Design the upper bearing housing for a vertical ball screw that lifts a screwdriving head. The datum is the front face of the back plate, at its upper edge.

The screw's axis is 40 in front of that face. It runs in a pair of angular-contact bearings, 8 x 22 x 7 each, with their top 5.8 below the edge. They take 165 N both ways and must have no end play. A flat ring, held by four M3 screws on 27 x 18, closes them from above. The 12 mm screw continues downward.

The back plate offers two M4 clearance holes 24 apart, 14.5 below the edge. A guide rail on its front face ends 23.5 below the edge. Underneath, 18 behind the screw's axis, sits a polyurethane buffer with a 6 mm M4 stud. It brings up to 600 N upward if the slide overruns. Yearly need: 600.

The block is milled from 6061-T6, 36 wide and 17 high. Its underside stays 0.5 mm above the end of the rail.

The 22 mm bore is 13.8 deep for 14 mm of bearings. The pair stands 0.2 proud, so the ring nips the outer rings and not the block. Below, a 19 mm hole leaves a shoulder 1.5 mm wide for the lower outer ring, and lets the screw through. A 0.4 mm chamfer leads the bearings in.

The buffer sits 22 mm from the back plate, so 600 N tips the block with 13.2 N m. The two M4 screws at mid-height, 8.5 mm from the edge it tips about, then take about 780 N each. They enter the rear face in threads 14 mm deep.

The wall is 7 mm at the sides of the bore and 3.5 mm at the front. The ring's M3 threads keep 3.7 mm from the bore.

The part in build123d (millimetres):

```python
"""Top bearing seat, from the mouth of its bearing bore on the screw's axis.

This origin lies 40 in front of the back plate and 6 below its upper edge; +y points to the plate, +z up.
"""

from collections import namedtuple
from build123d import *

def grid(across, along, u=0, v=0):
    """The corners of a rectangle about (u, v); two spots if one side is 0."""
    return sorted({(u + i * across / 2, v + j * along / 2) for i in (-1, 1) for j in (-1, 1)})


LEAD_IN = 0.4
PLATE = 8
Guide = namedtuple("Guide", "rail_w rail_h pitch seat block_w block_l top skirt holes thread")
MGN15 = Guide(15, 10, 40, 5.5, 32, 42, 16, 4, grid(20, 25), 4)  # MGN15C
BEAM_Y = 403
BEAM_SEAT = 15
CARRIAGE_REACH = 30
CARRIAGE_SEAT = BEAM_SEAT + MGN15.top
BACK_T = 10
BACK_REAR = BEAM_Y - CARRIAGE_SEAT - CARRIAGE_REACH
BACK_Y = BACK_REAR - BACK_T
NUT_BLOCK = (50, 32, 30)
Z_BUFFER = (0, 18)
SCREW_Y = BACK_Y - MGN15.top - PLATE - NUT_BLOCK[1] / 2
TOP_BEARING = (12.5, 22, 7)
TOP_BORE = TOP_BEARING[1]
SEAT_W, SEAT_NOSE, SEAT_SCREW_PITCH = 36, 14.5, 24
PAIR_PROUD = 0.2  # the bearing pair stands above its seat, so the retainer nips it
TOP_SEAT = (603, 620)
RETAINER_SCREWS = grid(27, 18)
TURNS = {"+x": Rot(0, 90, 0), "-x": Rot(0, -90, 0), "+y": Rot(-90, 0, 0), "-y": Rot(90, 0, 0), "+z": Rot(0, 0, 0), "-z": Rot(180, 0, 0)}
CENTRE = [(0, 0)]


def point(axis, level, spot):
    """A spot gives the two other coordinates, in the order x, y, z."""
    xyz = list(spot)
    xyz.insert("xyz".index(axis[-1]), level)
    return tuple(xyz)


def rod(axis, d, span, spots=CENTRE, mode=Mode.ADD):
    with Locations([Pos(point(axis, sum(span) / 2, spot)) * TURNS["+" + axis] for spot in spots]):
        Cylinder(d / 2, abs(span[1] - span[0]), mode=mode)


def holes(axis, d, span, spots=CENTRE):
    rod(axis, d, span, spots, Mode.SUBTRACT)


def seat(face, level, d, depth, spots=CENTRE):
    """A bore with a lead-in chamfer."""
    with Locations([Pos(point(face, level, spot)) * TURNS[face] for spot in spots]):
        CounterSinkHole(d / 2, d / 2 + LEAD_IN, depth, 90)


def outline(corners, plane=Plane.XY):
    """A sketch through corners (u, v) or (u, v, radius)."""
    if sum(a[0] * b[1] - b[0] * a[1] for a, b in zip(corners, corners[1:] + corners[:1])) < 0:
        corners = corners[::-1]
    with BuildSketch(plane) as sketch:
        Polygon(*[c[:2] for c in corners], align=None)
        for u, v, radius in (c for c in corners if len(c) == 3):
            fillet(sketch.vertices().sort_by_distance((u, v, 0))[0], radius)
    return sketch.sketch


def both_sides(corners):
    """The corners of one half, and their mirror image in u."""
    return corners + [(-c[0], *c[1:]) for c in reversed(corners)]


span = TOP_SEAT
bearing = TOP_BEARING
bore = TOP_BORE
depth = 2 * TOP_BEARING[2] - PAIR_PROUD
retained = True

height, rear = span[1] - span[0], BACK_Y - SCREW_Y
with BuildPart() as part:
    extrude(outline(both_sides([(SEAT_W / 2, -SEAT_NOSE, 3), (SEAT_W / 2, rear)])), -height)
    seat("+z", 0, bore, depth)
    holes("z", bearing[1] - 3, (-height, 0))
    holes("y", 4, (rear - 14, rear), grid(SEAT_SCREW_PITCH, 0, 0, -height / 2))
    holes("z", 4, (-height, 0), [Z_BUFFER])
    if retained:
        holes("z", 3, (-10, 0), RETAINER_SCREWS)

result = part.part
```
